This part joins a robot's wrist to the reducer that rolls it. The two faces are 51 mm apart. It passes on 2.7 kNm of torque at peak, and about 1.3 kNm of bending from payload and wrist.

The wrist side has a 130 mm bore as register, sixteen M8 threads on 176 mm, the first at 11.25°, and a hole for the head of an 8 mm diamond pin at 88 mm radius and 0°. The reducer's turning face has a 76 mm spigot, a diamond pin at 52 mm radius and 0°, and twelve M10 screws on 104 mm, the first at 15°, which come through from its far side. Its fixed case, 236 mm across, stands only 1 mm off the part. The heads of the case's twenty M10 screws, on 216 mm, stand 10 mm out of it round the part's rim, and leave 200 mm between them. Shafts pass through the middle, and oil must not leak at the wrist. A sprung pin feels the rim at −36°, seen from the reducer, and halfway up, to find zero. 500 a year.

The reducer's case covers the M8 screws, so the order is fixed: first this flange on the wrist, with a straight driver from behind, then the reducer on the flange. The M8 heads must vanish, and they sit 11 mm deep in 14.5 mm counterbores. That leaves 40 mm under the heads.

I turn it from a C45 disc, 196 mm across, which clears the case's screw heads by 2 mm all round, with a 5 mm spigot for the wrist's bore and a 76 mm bore right through, which centres the reducer and lets the shafts pass. Steel takes the M10 threads, 23 mm deep.

Friction carries the torque. Twelve M10 at about 47 kN give 12 × 47 × 0.12 × 0.052 = 3.5 kNm, and sixteen M8 at about 25 kN give 4.2 kNm. The pins only clock the parts, in reamed 8 mm holes. An O-ring groove lies between the spigot and the M8 holes. The rim has a small cone for the zeroing pin.

The model, in build123d:

```python
"""A4 flange."""

import math
from collections import namedtuple
from build123d import *

UP = (0, 0, 1)
DOWN = (0, 0, -1)
Ring = namedtuple("Ring", "count pcd size start", defaults=(0,))  # a bolt ring: screws, pitch circle, thread, first angle
PITCH = {3: 0.5, 4: 0.7, 5: 0.8, 6: 1, 8: 1.25, 10: 1.5, 12: 1.75, 16: 2, 20: 2.5}
CLEAR = {3: 3.4, 4: 4.5, 5: 5.5, 6: 6.6, 8: 9, 10: 11, 12: 13.5, 16: 17.5, 20: 22, 24: 26}
LEAD_IN = 0.8  # chamfer at the mouth of a seat
PLAY, FLANGE_PLAY = 0.01, 0.04  # a register lies so much over its size (H6), and a unit's spigot as much under it; the play of this part's spigot in the wrist's bore
Reducer = namedtuple("Reducer", "ratio kg length core body flange flange_z case_z pilot shaft case_ring output_ring pin_circle")
A4_GEAR = Reducer(81, (12.5, 5.2, 0.7, 0.95, 0.45), 93, 140, 176, 236, (1, 85), 1, 76, 44, Ring(20, 216, 10, 9), Ring(12, 104, 10, 15), 104)
PILOT_LENGTH = 5
DOWEL_D = 8
DOWEL_LENGTH = 8
PIN = (8, 20)
A4_GAUGE_ANGLE = 36
A4_FLANGE_D, A4_FLANGE_T, WRIST_PILOT, WRIST_RING, WRIST_SEAL = 196, 51, 130, Ring(16, 176, 8, 11.25), (134, 2.5)


def polar(r, angle, centre=(0, 0)):
    return centre[0] + r * math.cos(math.radians(angle)), centre[1] + r * math.sin(math.radians(angle))


def facing(at, way):
    """The plane through a point whose normal is way."""
    way = Vector(way).normalized()
    across = Vector(0, 1, 0) if abs(way.X) > 0.7 else Vector(1, 0, 0)
    return Plane(origin=at, x_dir=across - way * across.dot(way), z_dir=way)


def outline(points, plane=Plane.XY):
    """A closed outline through corners (u, v), or (u, v, radius) where they are rounded."""
    with BuildSketch(plane) as sketch:
        with BuildLine():
            ends = []
            for before, corner, after in zip([points[-1], *points], points, [*points[1:], points[0]]):
                at = Vector(corner[:2])
                back, on = ((Vector(p[:2]) - at).normalized() for p in (before, after))
                if len(corner) > 2 and corner[2]:
                    half = math.radians(back.get_angle(on) / 2)
                    ends.append((at + back * corner[2] / math.tan(half), at + on * corner[2] / math.tan(half)))
                    ThreePointArc(ends[-1][0], at + (back + on).normalized() * corner[2] * (1 / math.sin(half) - 1), ends[-1][1])
                else:
                    ends.append((at, at))
            for (_, start), (end, _) in zip(ends, [*ends[1:], ends[0]]):
                if (end - start).length > 1e-6:
                    Line(start, end)
        make_face()
    return sketch.sketch


def revolved(section, at, way):
    """A section of (radius, height) corners revolved about way, on a point or on each of a list of points."""
    with BuildPart(mode=Mode.PRIVATE) as solid:
        revolve(outline(section, Plane.XZ), Axis.Z)
    return [facing(point, way) * solid.part.solid() for point in (at if isinstance(at, list) else [at])]


def turned(section, at=(0, 0, 0), way=UP, mode=Mode.ADD):
    add(revolved(section, at, way), mode=mode)


def rectangle(u0, v0, u1, v1, r=0):
    return [(u0, v0, r), (u1, v0, r), (u1, v1, r), (u0, v1, r)]


Seat = namedtuple("Seat", "name at d rise fit island", defaults=(False, 0))  # round; a fit has a lead-in at its top
Flat = namedtuple("Flat", "name at size rise turn", defaults=(0,))  # oblong, with the cutter's corners
Holes = namedtuple("Holes", "name at d depth kind pitch", defaults=("drill", 0))  # kind: drill, flat, bore, ream, tap or sink
Undercut = namedtuple("Undercut", "name at d width")  # a circlip's groove
FLAT_CORNER, MILL_POINT, JIG_POINT = 10.5, 140, 118  # the corners that a cutter leaves; the points of the drills


def tapped(name, at, size, depth, pitch=0):
    return Holes(name, at, size, depth, "tap", pitch or PITCH[size])


def core_hole(cut):
    """Diameter and depth that are drilled for a hole."""
    if cut.kind == "tap":
        return round((cut.d - cut.pitch) * 10 + 0.01) / 10, cut.depth + 2 * cut.pitch
    return (cut.d - 0.3, cut.depth + 1) if cut.kind == "ream" else (cut.d, cut.depth)


def point_length(d, angle):
    return d / 2 / math.tan(math.radians(angle / 2))


def cut_section(cut, point):
    """The (radius, height) corners of a round cut."""
    r = cut.d / 2
    if isinstance(cut, Seat):
        mouth = [(r, cut.rise - LEAD_IN), (r + LEAD_IN, cut.rise)] if cut.fit else [(r, cut.rise)]
        return [(cut.island / 2, 0), (r, 0), *mouth, (cut.island / 2, cut.rise)]
    if isinstance(cut, Undercut):
        return rectangle(0, 0, r, cut.width)
    if cut.kind in ("flat", "bore"):
        return rectangle(0, -cut.depth, r, 0)
    if cut.kind == "sink":
        return [(0, 0), (r, 0), (0, -r)]
    d, depth = core_hole(cut)
    full = depth if cut.kind == "ream" and point == JIG_POINT else cut.depth
    return list(dict.fromkeys([(0, 0), (r, 0), (r, -full), (d / 2, -full), (d / 2, -depth), (0, -depth - point_length(d, point))]))


def machine(sides, point=MILL_POINT):
    """Cuts a list of flats, seats and holes out of the part in hand."""
    tools = []
    for way, cuts in sides:
        for cut in cuts:
            if isinstance(cut, Flat):
                floor = outline(rectangle(-cut.size[0] / 2, -cut.size[1] / 2, cut.size[0] / 2, cut.size[1] / 2, FLAT_CORNER), facing(cut.at, way))
                tools.append(Solid.extrude(floor.face().rotate(Axis(cut.at, way), cut.turn), Vector(way) * cut.rise))
            else:
                tools += revolved(cut_section(cut, point), cut.at, way)
    if tools:
        add(tools, mode=Mode.SUBTRACT)


def drill(sides):
    """Cuts a list of holes that are drilled in a jig."""
    machine(sides, JIG_POINT)


def dowel_of(gear, face):
    """Where the diamond pin in a reducer's output face lies, in the frame face."""
    return [(face * Pos(gear.output_ring.pcd / 2, 0, 0)).position]


def ring_of(ring, face, z=0):
    """The places of a bolt ring at height z in the frame face."""
    return [(face * Pos(*polar(ring.pcd / 2, ring.start + 360 * k / ring.count), z)).position for k in range(ring.count)]


Round = namedtuple("Round", "outside inside grooves chamfer recesses", defaults=((), (), 0.5, ()))


def steps(start, *lengths):
    """Corners of a stepped outline from z = start, through (diameter, z at which it ends)."""
    begins = [start, *(z for _, z in lengths)]
    return [corner for (d, end), begin in zip(lengths, begins) for corner in ((d, begin), (d, end))]


def round_section(piece):
    """The (radius, z) corners of a turned piece, anticlockwise, with its outer square corners chamfered."""
    low, high = piece.outside[0][1], piece.outside[-1][1]
    inside = list(piece.inside) or [(0, low), (0, high)]
    if inside[0][1] > low:
        inside = [(0, low), (0, inside[0][1]), *inside]
    if inside[-1][1] < high:
        inside = [*inside, (0, inside[-1][1]), (0, high)]
    corners, section = [Vector(d / 2, z) for d, z in [*piece.outside, *inside[::-1]]], []
    for before, at, after in zip([corners[-1], *corners], corners, [*corners[1:], corners[0]]):
        back, on = before - at, after - at
        if at.X > 0 and on.cross(back).Z > 0 and back.get_angle(on) < 100 and min(back.length, on.length) > 1.5 * piece.chamfer:
            section += [at + back.normalized() * piece.chamfer, at + on.normalized() * piece.chamfer]
        else:
            section.append(at)
    return [(p.X, p.Y) for p in section]


def lathe(piece):
    """Revolves a turned piece about z and sinks its grooves."""
    turned(round_section(piece))
    for d, z, width in piece.grooves:
        turned(rectangle(d / 2, z, max(piece.outside)[0], z + width), mode=Mode.SUBTRACT)
    for d, z, width in piece.recesses:
        turned(rectangle(0, z, d / 2, z + width), mode=Mode.SUBTRACT)


def notch(at):
    """The cone that a gauge cartridge's pin drops into."""
    return [Holes("zeroing notch", [at], 2, 2.5), Holes("zeroing notch", [at], 5, 0, "sink")]


def pin_holes(at, pin, depth=0):
    """Reamed holes for half a dowel, or for so much of it."""
    return Holes("dowel", at, pin[0], depth or pin[1] / 2 + 1, "ream")


A4_FLANGE = Round(steps(-PILOT_LENGTH, (WRIST_PILOT - FLANGE_PLAY, 0), (A4_FLANGE_D, A4_FLANGE_T)), steps(-PILOT_LENGTH, (A4_GEAR.pilot + PLAY, A4_FLANGE_T)), (), LEAD_IN)
A4_FLANGE_GRIP, A4_GAUGE_Z, A4_GAUGE_WAY, WRIST_PIN = 40, 25, (*polar(1, -A4_GAUGE_ANGLE), 0), (WRIST_RING.pcd / 2, 0, 0)
A4_FLANGE_SIDES = [(UP, [Holes("screw heads", ring_of(WRIST_RING, Pos(), A4_FLANGE_T), 14.5, A4_FLANGE_T - A4_FLANGE_GRIP, "flat")]),
                   (DOWN, [Seat("O-ring groove", (0, 0, 1.9), WRIST_SEAL[0] + 6.8, 1.9, False, WRIST_SEAL[0])])]
A4_FLANGE_JIG = [(UP, [Holes("wrist screws", ring_of(WRIST_RING, Pos(), A4_FLANGE_T), CLEAR[8], A4_FLANGE_T + 1), tapped("carrier screws", ring_of(A4_GEAR.output_ring, Pos(), A4_FLANGE_T), 10, 23),
                       Holes("dowel", dowel_of(A4_GEAR, Pos(0, 0, A4_FLANGE_T)), DOWEL_D, DOWEL_LENGTH + 2, "ream")]),
                 (DOWN, [pin_holes([WRIST_PIN], PIN)]), (A4_GAUGE_WAY, notch((*polar(A4_FLANGE_D / 2, -A4_GAUGE_ANGLE), A4_GAUGE_Z)))]

with BuildPart() as flange:
    lathe(A4_FLANGE)
    machine(A4_FLANGE_SIDES)
    drill(A4_FLANGE_JIG)

result = flange.part
```
